A drip pan hangs under a watering station, and each of its four suspension points takes up to 200 N if the drain blocks. Take the underside of the steel pad above as datum: the pad covers 157 to 213 mm from the conveyor's centreline and is 136 mm long, the pan's upright side has its outer face at 168 mm, its rim is 4 mm below the pad, and its M5 thread is 23 mm below. The pan must come off with a hand tool in constant wet; 80 of these links are needed yearly.

The pan's side stands under the pad, so a flat tab on the outside of that side reaches both without a bend.

I cut it from 4 mm mild steel, 60 mm wide and 38 mm high, and weld its top edge to the pad's underside. Lying against the pan, it occupies 168 to 172 mm from the centreline, well within the pad. It is painted together with the pad.

A 5.5 mm hole, 23 mm down, takes an M5 screw from outside into the pan. The thread is in the pan, so one key frees it. Below the hole 12 mm of plate remain.

At the hole the section is (60 - 5.5) x 4 = 218 mm², so 200 N gives less than 1 MPa. The thickness serves the weld.

The model, in build123d:

```python
"""Drain hanger. It hangs from a rail pad, at y = 0."""

from build123d import *

UP, DOWN, LEFT, RIGHT, FRONT, BACK = (Vector(v) for v in ((0, 0, 1), (0, 0, -1), (-1, 0, 0), (1, 0, 0), (0, -1, 0), (0, 1, 0)))
RAIL_H = 140
LINE_Z = 560
PAD_T = 12
CHEEK_T = 4
DRAIN_SCREW_Z = 455


def box_points(x0, y0, x1, y1):
    return [(x0, y0), (x1, y0), (x1, y1), (x0, y1)]


def plate(outline, t, holes=None, corner=0):
    """A flat plate on z = 0; holes maps a diameter to its places."""
    with BuildPart() as blank:
        with BuildSketch() as flat:
            Polygon(*outline, align=None)
            if corner:
                fillet(flat.vertices(), corner)
            for d, points in (holes or {}).items():
                with Locations(*points):
                    Circle(d / 2, mode=Mode.SUBTRACT)
        extrude(amount=t, dir=UP)
    return blank.part


drop = LINE_Z - RAIL_H / 2 - PAD_T - DRAIN_SCREW_Z

result = plate(box_points(-30, -drop - 15, 30, 0), CHEEK_T, {5.5: [(0, -drop)]})
```
